This plate carries the running gear on the right of a small tracked robot and hangs from its deck. Measure x forward from the deck's centre and z up from the floor; the plate's outer face is 80 mm from the centre line.

- Deck: underside at z = 90.5; M4 screws at x = ±33, ±62.5, 10.5 mm inboard of the outer face.
- Four arm bushes, 5.03 mm press spigots, at x = -82, -37, 8, 53, z = 41.5.
- Above each, a 3.8 mm screw head moves on a 16 mm radius from upright to 28° rearward; the plate must stop it at both ends.
- Spring anchors, M2, 32.5 ahead of and 30 above each bush.
- Gearmotor at x = -112.5, z = 56: 7 mm boss, two M3 holes 17 apart, one above the other.
- Idler axle, 7.8 mm spigot, clamped anywhere from x = 110.5 to 119.5, z = 56.

One wheel may carry 31 N, 30 mm outboard. Keep above z = 28 and within x = ±140. 3,000 a year, dry indoor use.

Everything here mounts on one upright face and hangs from one horizontal face, so the plate is an L: 2 mm 5052-H32, laser-cut, bent once, then anodised. This temper takes the bend at 5 mm inside radius.

The flange is 162 mm long and 20 mm wide, with the four M4 holes. Their edges lie 10.5 - 2.15 - 7 = 1.35 mm from the start of the bend, where about 4 mm, twice the thickness, would keep a laser-cut hole round. These four are therefore left out of the laser cutting and drilled to 4.3 mm after the bend, before anodising, in a jig that locates on the outer face. The model shows the finished plate with all its holes, so these four are taken out of the flat pattern that goes to the laser. The upright runs on to 255 mm to reach motor and idler. Its ends stop at z = 78, 5.5 mm below the bend, so the bend has free ends.

The wheel load bends the upright with 31 N x 31 mm = 960 N mm. Even if only 45 mm of its length works, less 11 mm for a curved slot, that is about 42 MPa.

Bush seats are reamed to 5.00 mm for the press fit. The curved slots are 4.8 mm wide, and their ends are set so that the 3.8 mm head touches at exactly 0 and 28°. The idler's slot is 8 mm wide. The lower edge rises between the bushes and keeps a round lobe of 8 mm radius at each. Its lowest point is 30.8 mm above the floor.

The model, in build123d:

```python
"""Right side plate. The outer face lies on z = 0, and the flange turns inboard, to -z."""

from math import cos, degrees, hypot, pi, radians, sin
from build123d import *

SHEET = 2
M2_HOLE, M3_HOLE, M4_HOLE = 2.2, 3.2, 4.3
DECK_TOP = 92.5
DECK_SCREWS_X, DECK_SCREW_Y = (-62.5, -33, 33, 62.5), 69.5
PITCH = 9.2
TEETH = 14
PITCH_R = PITCH / (2 * sin(pi / TEETH))
RIB_H = 2.8
WHEEL_Z = RIB_H + PITCH_R
SPROCKET_X = -112.5
HUB_Z = 56
BOSS_D = 7
MOTOR_HOLES = 17
SIDE_Y, SIDE_END, BEND_R, FLANGE_L, WING_TOP, NOTCH_R, SILL_Z, LOBE_R = 80, 127.5, 5, 162, 78, 3.5, 41.5, 8
SIDE_TOP = DECK_TOP - SHEET
FLANGE_W, FLANGE_CORNER_R = 20, 3
SIDE_CORNERS = [(120.5, WING_TOP, 8), (SIDE_END, 57.5, 25), (SIDE_END, 41, 7), (103, 29, 22), (67, SILL_Z, 3),
                (-94, SILL_Z, 3), (-111, 32, 10), (-SIDE_END, 43.5, 8), (-SIDE_END, 57.5, 25), (-120.5, WING_TOP, 8)]  # x, z, radius
SPARE_PCD, IDLER_SLOT, IDLER_SLOT_W = 26, (110.5, 119.5), 8
PIVOTS_X = [-82 + 45 * k for k in range(4)]
ARM_L = 25
ARM_DROP = 46
CRANK_L = 16
SWING = 28
ARM_FOOT = (ARM_L * cos(radians(ARM_DROP)), -ARM_L * sin(radians(ARM_DROP)))
PIVOT_Z = WHEEL_Z - ARM_FOOT[1]
PIVOT_SEAT = 5
STOP_HEAD = 3.8
STOP_SLOT_W = 4.8
ANCHOR = (32.5, 30)


def polar(r, angle):
    return r * cos(radians(angle)), r * sin(radians(angle))


def near(shapes, x, y):
    return min(shapes, key=lambda v: hypot(v.X - x, v.Y - y))


def slot(a, b, width=M3_HOLE):
    with BuildSketch() as s:
        SlotCenterPoint(((a[0] + b[0]) / 2, (a[1] + b[1]) / 2), b, width)
    return s.sketch


def side_web(top, seat=PIVOT_SEAT):
    """The upright of a side plate up to the height top; x as in the product, y is the height above the floor."""
    notches = [(-FLANGE_L / 2, WING_TOP, NOTCH_R), (FLANGE_L / 2, WING_TOP, NOTCH_R)]
    short = degrees((STOP_SLOT_W - STOP_HEAD) / 2 / CRANK_L)  # the stop screw's head meets each end of its slot
    with BuildSketch() as stop:
        SlotArc(Edge.make_circle(CRANK_L, start_angle=90 + short, end_angle=90 + SWING - short), STOP_SLOT_W)
    tensioner = slot(*[(x, HUB_Z) for x in IDLER_SLOT], IDLER_SLOT_W)
    with BuildSketch() as s:
        outline = [notches[0], (-FLANGE_L / 2, top), (FLANGE_L / 2, top), notches[1], *SIDE_CORNERS]
        Polygon(*[c[:2] for c in reversed(outline)], align=None)
        for x, z, r in notches + SIDE_CORNERS:
            fillet(near(s.vertices(), x, z), r)
        with Locations(*[(x, PIVOT_Z) for x in PIVOTS_X]):
            Circle(LOBE_R)
        fillet([near(s.vertices(), x + k * LOBE_R, SILL_Z) for x in PIVOTS_X for k in (-1, 1)], 2)
        with Locations(*[(x, PIVOT_Z) for x in PIVOTS_X]):
            Circle(seat / 2, mode=Mode.SUBTRACT)
            add(stop.sketch, mode=Mode.SUBTRACT)
            with Locations(ANCHOR):
                Circle(M2_HOLE / 2, mode=Mode.SUBTRACT)
        for x, turn in ((SPROCKET_X, 0), (-SPROCKET_X, 180)):  # both ends carry the motor patterns
            with Locations((x, HUB_Z)):
                with Locations((0, MOTOR_HOLES / 2), (0, -MOTOR_HOLES / 2), *[polar(SPARE_PCD / 2, turn + 120 * k) for k in range(3)]):
                    Circle(M3_HOLE / 2, mode=Mode.SUBTRACT)
        with Locations((SPROCKET_X, HUB_Z)):
            Circle(BOSS_D / 2 + 0.1, mode=Mode.SUBTRACT)  # pilot for the gearbox's boss
        add(tensioner, mode=Mode.SUBTRACT)
    return s.sketch


outer = BEND_R + SHEET
web = side_web(SIDE_TOP - outer)
with BuildPart() as p:
    extrude(web, amount=SHEET, dir=(0, 0, -1))
    with BuildSketch(Plane.YZ):
        with Locations((SIDE_TOP - outer, -outer)):
            Circle(outer)
            Circle(BEND_R, mode=Mode.SUBTRACT)
            Rectangle(outer, outer, align=Align.MIN, mode=Mode.INTERSECT)
        with Locations((SIDE_TOP, -outer)):
            Rectangle(SHEET, FLANGE_W - outer, align=Align.MAX)
    extrude(amount=FLANGE_L / 2, both=True)
    fillet(p.edges().filter_by(Axis.Y).group_by(Axis.Z)[0], FLANGE_CORNER_R)
    with Locations(*[Location((x, SIDE_TOP, DECK_SCREW_Y - SIDE_Y), (-90, 0, 0)) for x in DECK_SCREWS_X]):
        Hole(M4_HOLE / 2, SHEET)  # drilled after the bend; left out of the laser's flat pattern

result = p.part
```
